Each finger of a robot gripper hangs on two parallel links, which keep it upright as it moves. Design the piece between links and jaw. The datum is the first pin; x points outward, z toward the fingertip.

- Links: 8.0 mm thick, with eyes 7.6 across, on pins at (0, 0) and (11, -7). They come from below and swing from 10° inward to 56° outward.
- Pins: 3 mm, 16 long, held by this piece while the links turn on them.
- Jaw: flat back at x = -4.5, from z = 7.5 to 24, with two M3 threads at z = 11.5 and 20. Screw heads go on the outside. From z = 25 up the jaw leans outward over this piece.
- Load: 73 N outward on the jaw at z = 36, with the gripper wide open.
- Both fingers are the same piece: 480 a year.
- Light, and easy to wipe.

The links need support on both sides, so the lower end is a fork. I mill it from 6061-T6, 16 mm wide to match the pins.

The slot is 8.2 wide, 0.1 a side over the links, and leaves two cheeks of 3.9. It runs right through and is open below. It ends at z = 5.5, above the 3.8 radius of the link eyes, so nothing touches during the swing. The pin holes are reamed to 2.98 and grip the pins.

Above the fork a stem 6.5 thick rises to z = 24, with two 3.4 mm holes for the jaw's screws.

The load makes 73 × 36 = 2,630 N mm. In the open position the links lie 12 mm apart, so the outer pin takes about 220 N and the first about 280, or 12 MPa in the cheeks. At the lower screw hole the stem sees about 20 MPa.

The model, in CadQuery:

```python
"""Finger."""

import cadquery as cq

FORK, FORK_ROOT = 8.2, 5.5
IDLER = (11, -7)
FINGER_WIDE = 16
JAW_SCREWS = (11.5, 20)
CLEARANCE = {3: 3.4, 4: 4.5, 5: 5.5, 6: 6.6, 8: 9}

# x and z, seen from the front; a third number rounds the corner
OUTLINE = [(-4.5, -2.5, 4), (10, -12.5, 4), (16, -10, 3), (15.5, -2, 4), (2, 7.5, 3), (2, 24, 1), (-4.5, 24, 0)]

finger = (
    cq.Workplane("XZ")
    .polyline([(x, z) for x, z, _ in OUTLINE])
    .close()
    .extrude(FINGER_WIDE / 2, both=True)
)
for x, z, radius in OUTLINE:
    if radius:
        finger = finger.edges(cq.selectors.NearestToPointSelector((x, 0, z))).fillet(radius)

fork = cq.Workplane("XY", origin=(6, 0, -13)).box(22, FORK, FORK_ROOT + 13, centered=(True, True, False))

pins = (
    cq.Workplane("XZ")
    .pushPoints([(0, 0), IDLER])
    .circle(2.98 / 2)
    .extrude(FINGER_WIDE, both=True)
)

screws = (
    cq.Workplane("YZ")
    .pushPoints([(0, z) for z in JAW_SCREWS])
    .circle(CLEARANCE[3] / 2)
    .extrude(6.5, both=True)
)

result = finger.cut(fork).cut(pins).cut(screws)
```
